- Fixed roof over a linear stage in a cleanroom; it keeps falling debris off the rails and magnets.
- Datum: centre line, at the top edge of the two end plates.
- End plates: 7 thick, outer faces 384 apart. Their top edge is flat to 40.7 each side, with corners rounded to 3, then falls at 15°. M4 threads sit mid-edge, square to it: one at the centre, one 13 down each slope.
- A carriage runs underneath. Its wings reach up to 7.5 below datum and its upright strips have inner faces 66 from centre. Near the middle, wiring reaches 4 below datum.
- A flat tool plate slides over everything at 5.5 above datum and must clear by 1. M4 button heads are 2.2 high.
- Wiped with isopropanol, 5 to 40 °C. No load but its own weight.
- The motor underneath runs on up to 600 V. The cover is earthed through its screws; the threads in the end plates are bare metal.
- 400 a year.

The tool plate settles the thickness: 5.5 − 2.2 − 1 leaves 2.3, so I take 2 mm sheet and keep 1.3 over the screw heads.

5052-H32 bends without cracking. It is cut by laser and both edges are folded down 15°, with a 3 mm inside radius to match the end plates. The folds make the section about 8 deep, which stiffens it over the 370 between the plates.

The cover is 129 wide. Its rims stay 1.5 inside the moving strips, and its lower edges end 6.3 below datum, 1.2 above the wings.

Three 4.5 holes at each end sit 3.5 from the edge, over the middle of the end plates. The outer ones are 13 down the slope, clear of the bends. Black anodising stands up to wiping. It also insulates, so the seats under the six screw heads are masked and stay bare; through them the screws earth the cover.

The model, in build123d:

```python
"""Top cover."""

from math import cos, radians, sin, tan
from build123d import *

LENGTH = 384
SHEET = 2
CLEAR = {2.5: 2.9, 3: 3.4, 4: 4.5, 5: 5.5, 6: 6.6}
END_T = 7
COVER_W = 129
COVER_FLAT = 82
COVER_TOP = 82.5
COVER_SLOPE = 15
COVER_R = 3
SLOPE = radians(COVER_SLOPE)
CROWN_Y, CROWN_Z = COVER_FLAT / 2 - SHEET * tan(SLOPE / 2), COVER_TOP - SHEET
COVER_LEG, COVER_HOLE = (COVER_W - COVER_FLAT) / 2 / cos(SLOPE), 13  # both along the slope
COVER_SEATS = [(s * (CROWN_Y + COVER_HOLE * cos(SLOPE)), CROWN_Z - abs(s) * COVER_HOLE * sin(SLOPE), s * COVER_SLOPE)
               for s in (-1, 0, 1)]  # y, z and lean of the screws on an end plate's edge


def cover_screws():
    return [Pos(side * (LENGTH - END_T) / 2, y, z - CROWN_Z) * Rot(-lean, 0, 0) * Pos(0, 0, SHEET)
            for side in (-1, 1) for y, z, lean in COVER_SEATS]


edge = (CROWN_Y + COVER_LEG * cos(SLOPE), -COVER_LEG * sin(SLOPE))
rim = (COVER_W / 2, edge[1] + SHEET * cos(SLOPE))
half = [(CROWN_Y, 0), edge, rim, (COVER_FLAT / 2, SHEET)]
with BuildPart() as cover:
    with BuildSketch(Plane.YZ) as section:
        Polygon(*half, *[(-u, v) for u, v in reversed(half)], align=None)
        fillet(section.vertices().group_by(Axis.Y)[-2], COVER_R)
        fillet(section.vertices().group_by(Axis.Y)[-1], COVER_R + SHEET)
    extrude(amount=LENGTH / 2, both=True)
    with Locations(cover_screws()):
        Hole(CLEAR[4] / 2, 2 * SHEET)

result = cover.part
```
